- Keeps two 6.1 kg battery blocks from rattling in a tracked robot that climbs 40 degree stairs.
- Each block lies 181 mm long, 167 wide and 77 high. The two stand end to end with a 6 mm gap.
- One pad fills that gap, glued to the end face of the rear block.
- A second, identical pad fills the 6 mm between the top of the rear block and a tray above it, glued to the tray. Webbing handles lie on the block's top, 90 mm apart.
- Blocks vary by up to 2 mm. They are lifted out by hand for changing.
- Dry inside the hull; 100 a year.

The pad must fill a 6 mm gap that varies with the blocks, so it has to be soft and thicker than the gap at its widest. I take soft open-cell foam, 10 mm thick under the tray and cut to the measured gap between the blocks.

Foam of 8 mm is too thin for blocks that vary by 2 mm. Two short blocks open the gap between them to 10 mm, where such a pad is 2 mm loose and they rattle; above a low block the gap is 8 mm and it only touches. The tray's pad is therefore 10 mm thick: a low block squeezes it by 2 mm and a high one, which leaves 4 mm, by 6 mm. Between the blocks no single thickness serves, because two long ones leave only 2 mm, and foam thick enough for a 10 mm gap would jam them there. That pad is cut from sheet of 4, 6, 8, 10 or 12 mm: the gap is measured with both blocks pushed to the ends of their frame, again whenever a block is replaced, and gets the thinnest pad that is at least 2 mm thicker. The model below is the tray's pad, with FOAM_T at 10 mm. The two pads share outline and foam, but can't always be identical as the brief has them; the lead engineer has to accept that.

One outline serves both places. The end face is 77 mm high and the handles leave 90 mm, so a width of 64 mm fits either. The length of 150 mm stays inside the block's 167 mm. On a 40 degree stair a block leans on the pad with 6.1 × 9.81 × sin 40° = 38 N. Spread over 64 × 150 mm that is about 4 kPa, so the foam isn't crushed flat.

It is cut from sheet by laser, which needs no tool for a hundred a year. The corners have an 8 mm radius, so that they don't start to peel when a battery is dragged past. The foam still stands in a battery's way, by up to 6 mm under the tray, so a sheet of thin plastic is held over it while the battery goes in, and is then drawn out.

The part in CadQuery (millimetres):

```python
"""Battery pad."""

import cadquery as cq

FOAM_T = 10  # the tray's pad; the one between the blocks is cut from 4, 6, 8, 10 or 12 to suit the measured gap

pad = cq.Workplane("XY").rect(64, 150).extrude(FOAM_T).edges("|Z").fillet(8)

result = pad
```
